The rear of a robot wrist joint needs a cover that students remove often. Three posts with M3 threads stand on a 62 mm circle, one of them opposite the joint's side port; their end faces are the datum. The housing is 78 mm across and cut at 15°, longest at the port; the cut crosses the axis 24 mm in front of the datum. A foam ring on that rim must end up 1.4 mm thick. Inside are a 66 mm circuit board, 15 mm in front of the datum, and wire loops that reach 2 mm behind it. People touch and bump the joint. 300 a year.

A slanted cup with thin walls and sunk screws is too fine for sand casting, and 300 a year don't pay for a die. Investment casting in A356 gives 2 mm walls and the screw wells directly. Metal also takes knocks and helps to shed the board's heat.

The cup tapers by 1.5° from 76 mm, with a 4 mm outside radius at the closed end, so no sharp edge meets a hand there. At the seam a 2 mm band widens to the housing's 78 mm and covers the foam. This band stands 1.1 to 1.7 mm proud of the cup, and the slanted cut alone would leave its two outer edges sharp, down to 75°, where people touch and bump the joint. Both therefore have a 0.5 mm radius.

The floor's inner face lies 3 mm behind the posts, clear of the wires. At each post a boss fills that space, so the cap stops on metal and the foam is squeezed by a fixed amount. Wells of 6.5 × 3 mm sink the M3 heads and leave 2 mm under them.

CAD program (build123d, mm):

```python
"""Small cap. The posts' end faces, the brief's datum, lie at z = -55; the closed end points to -z."""

import math
from types import SimpleNamespace
from build123d import *

CLEAR = {2: 2.4, 2.5: 2.9, 3: 3.4, 4: 4.5, 5: 5.5, 6: 6.6, 8: 9}  # ISO 273 clearance holes
SINK = {2.5: 5.2, 3: 6.5, 4: 8.2, 5: 10.2, 6: 11.5}  # counterbores
BEARINGS = {"6803": (17, 26, 5), "6805": (25, 37, 7), "6801": (12, 21, 5), "688": (8, 16, 5), "684": (4, 9, 4)}  # bore, outside, width
THIN_BEARINGS = {"6700": (10, 15, 4), "6703": (17, 23, 4)}
BOND = 0.1  # play of a bonded seat
BOARD_T = 1.6
REAR_SLANT = 15  # of the seam between housing and cap
BAND_PROUD, BAND_STRETCH = 0.7, 0.02
LEAD_WALL = 0.25  # of the tube round a motor's phase leads
GASKET_GAP = 1.4
CLUTCH_T = 0.5
CODE_RING_T = 1.5
CODE_HUB_L = 4.5
CODE_GAP = 0.5
READER_T = 3


def joint_sizes(**sizes):
    """Sizes of a joint module: z toward the output, x toward the side port, origin where the two axes cross. The inner faces follow from the gear backward."""
    j = SimpleNamespace(**sizes)
    j.journal, j.bearing_d, j.bearing_w = BEARINGS[j.bearing]
    j.flange_face = j.mate + j.spigot_h
    j.brim = j.spline_face - j.gear_len
    j.seat = j.brim - j.case_flange
    j.stack_front = j.seat - 1.5 - j.winding
    j.stack_rear = j.stack_front - j.stack
    j.shield = j.stack_rear - j.winding - 1
    j.case_end = j.shield - 2.5
    j.rear_bearing = j.shield - 0.5 - j.bearing_w
    j.chamber = j.rear_bearing - 1.5
    j.plate_front = j.chamber - 6
    j.plate_rear = j.plate_front - 5
    j.board = j.plate_rear - j.board_post
    j.tube_seat = j.flange_face - 4
    j.board_top = j.board - BOARD_T
    j.shaft_end = j.plate_rear - CODE_GAP - CODE_HUB_L
    j.reader = j.shaft_end - CODE_RING_T - CODE_GAP
    j.tube_step = j.reader - READER_T - CODE_GAP
    j.tube_end = j.tube_step - CODE_RING_T - CODE_HUB_L
    j.tube_journal, j.tube_bearing_d, j.tube_bearing_w = THIN_BEARINGS[j.tube_bearing]
    j.tube_tail, j.ring_bore, j.tube_pcd = j.tube_journal - 1, j.tube_bearing_d + 3, j.nose_seal[1] + 4
    j.cam = j.spline_face - 2 - j.cam_w
    j.gear_thread = j.gear_screw - j.race_w - j.case_flange + 1.2
    j.hub = j.journal - 1
    j.ring_seat = j.gear_d + 3
    j.band_d, j.band_bore = j.port_d + 2 * BAND_PROUD, round(j.ring_seat * (1 - BAND_STRETCH), 1)
    j.lead_tube = round(j.lead_d + BOND + 2 * LEAD_WALL, 1)
    j.brake_bore = j.hub + 2 * CLUTCH_T
    j.shaft_bore = j.tube_d + 1
    j.port_face = Pos(j.port, 0, 0) * Rot(0, 90, 0)
    j.rear_face = Pos(0, 0, j.rear) * Rot(0, REAR_SLANT, 0)
    return j


SMALL = joint_sizes(
    name="Small", d=78, front=47, mate=55.5, port=47, port_d=75, rear=-31, blend=6, crease=((40, 48), (0, 29), (-41, 45)),
    cap_end=-60, cap_wall=2, cap_round=4, cap_pcd=62, cap_post=35,
    spigot_d=70, spigot_h=5, collar=2, couple_pcd=61, couple_n=10, screw=3, couple_screw=12, keyhole=6.9, index=78,
    core_d=70, neck_len=12, window=(14, 6, 24), ribs=(10, 26, 3),
    gear_d=70, gear_len=23.5, gear_pcd=64, gear_n=8, gear_screw=25, race_w=16, race_d=55, teeth_d=35.6, spline_d=50, spline_face=50, spline_pcd=44, spline_screw=12, cam_w=6,  # size 14 gear
    stator_d=50, stack=14, winding=4, gap_d=35, rotor_bore=26, lead_r=22.3, lead_d=2.9,  # motor
    case_d=58.6, case_flange=4, case_pcd=54.4, case_screw=2.5, case_screw_len=20, bearing="6803", seal=(25, 4), nose_seal=(15, 21, 3),  # motor case
    chamber_d=49.5, pin_r=19, star_r=19.5, plate_d=67, flat=25, ring_d=25, tube_d=12, tube_bore=7, tube_bearing="6700", bundle=3.6,  # brake, encoders and wire tube
    board_d=66, board_pcd=42, board_post=18,
    sockets={"port power": (13, -8, 0), "tube power": (0, -12, 180), "port bus": (20, 8.5, 0), "tube bus": (0, 13, 90), "motor": (0, -20.5, -90), "brake": (9, 19.5, 90), "encoder": (-1.5, 21, 90)},
    rated=10, peak=36, speed=180, slip=0.3, amps=1.5, phase_wire="AWG22 PTFE",  # N m: the gear's rating for its whole life; it bears 14 on average
)
CAP_DRAFT = 1.5
CAP_LIP = 3.4
LIP_ROUND = 0.5  # of the band's outer edges, which hands touch
ON_BASE = (Align.CENTER, Align.CENTER, Align.MIN)
HERE, FLIP = Location(), Rot(180, 0, 0)
CUT = Mode.SUBTRACT


def polar(radius, angle, z=0):
    return Rot(0, 0, angle) * Pos(radius, 0, z)


def bolt_circle(pcd, count, z=0, start=0):
    return [polar(pcd / 2, start + 360 * k / count, z) for k in range(count)]


def lifted(places, by):
    return [place * Pos(0, 0, by) for place in places]


def flipped(places):
    return [place * FLIP for place in places]


def turned(*section, mode=Mode.ADD):
    """Revolves about z the closed section of corners (diameter, z) or (diameter, z, chamfer)."""
    spots, points = [Vector(c[0] / 2, c[1]) for c in section], []
    for k, (corner, spot) in enumerate(zip(section, spots)):
        beside = (spots[k - 1], spots[(k + 1) % len(spots)])
        points += [spot + (other - spot).normalized() * corner[2] for other in beside] if len(corner) > 2 else [spot]
    with BuildSketch(Plane.XZ) as half:
        Polygon(*[(p.X, p.Y) for p in points], align=None)
    revolve(half.sketch, Axis.Z, mode=mode)


def rod(d, start, end, places=(HERE,), mode=Mode.ADD):
    with Locations(*lifted(places, min(start, end))):
        Cylinder(d / 2, abs(end - start), align=ON_BASE, mode=mode)


def slab(width, length, start, end, radius=0, places=(HERE,), mode=Mode.ADD):
    with BuildSketch(*[Plane(place) for place in lifted(places, start)]) as plan:
        RectangleRounded(width, length, radius) if radius else Rectangle(width, length)
    for face in plan.sketch.faces():
        extrude(face, end - start, mode=mode)


def drilled(places, d, depth, above=0):
    """Holes run along -z of their places, as the screws in them do."""
    rod(d, above, -depth, places, CUT)


def counterbored(places, d, depth, sink):
    drilled(places, CLEAR[d], depth)
    drilled(places, SINK[d], sink)


def cap_posts(j, z):
    return flipped(bolt_circle(j.cap_pcd, 3, z, 60))


j = SMALL

top = j.rear + j.d / 2 * math.tan(math.radians(REAR_SLANT)) + 1
mouth, boss = j.d - 2, j.plate_rear - j.cap_post
end = mouth - 2 * (top - j.cap_end) * math.tan(math.radians(CAP_DRAFT))
with BuildPart() as lip:
    rod(j.d, j.cap_end, top)
    split(bisect_by=Plane(j.rear_face).offset(-CAP_LIP), keep=Keep.TOP)
with BuildPart() as room:
    turned((0, j.cap_end + j.cap_wall), (end - 2 * j.cap_wall, j.cap_end + j.cap_wall), (mouth - 2 * j.cap_wall, top), (0, top))
    fillet(room.edges().sort_by(Axis.Z)[0], j.cap_round - j.cap_wall)
    slab(20, 10, 0, boss - j.cap_end, 4.9, [place * Pos(5, 0) for place in cap_posts(j, boss)], CUT)
with BuildPart() as cover:
    turned((0, j.cap_end), (end, j.cap_end), (mouth, top), (0, top))
    fillet(cover.edges().sort_by(Axis.Z)[0], j.cap_round)
    add(lip.part)
    add(room.part, mode=CUT)
    split(bisect_by=Plane(j.rear_face).offset(-GASKET_GAP), keep=Keep.BOTTOM)
    fillet(cover.faces().filter_by(GeomType.CYLINDER).sort_by(Axis.Z)[-1].edges().filter_by(GeomType.ELLIPSE), LIP_ROUND)
    counterbored(cap_posts(j, j.cap_end), 3, boss - j.cap_end, boss - j.cap_end - 2)

result = cover.part
```
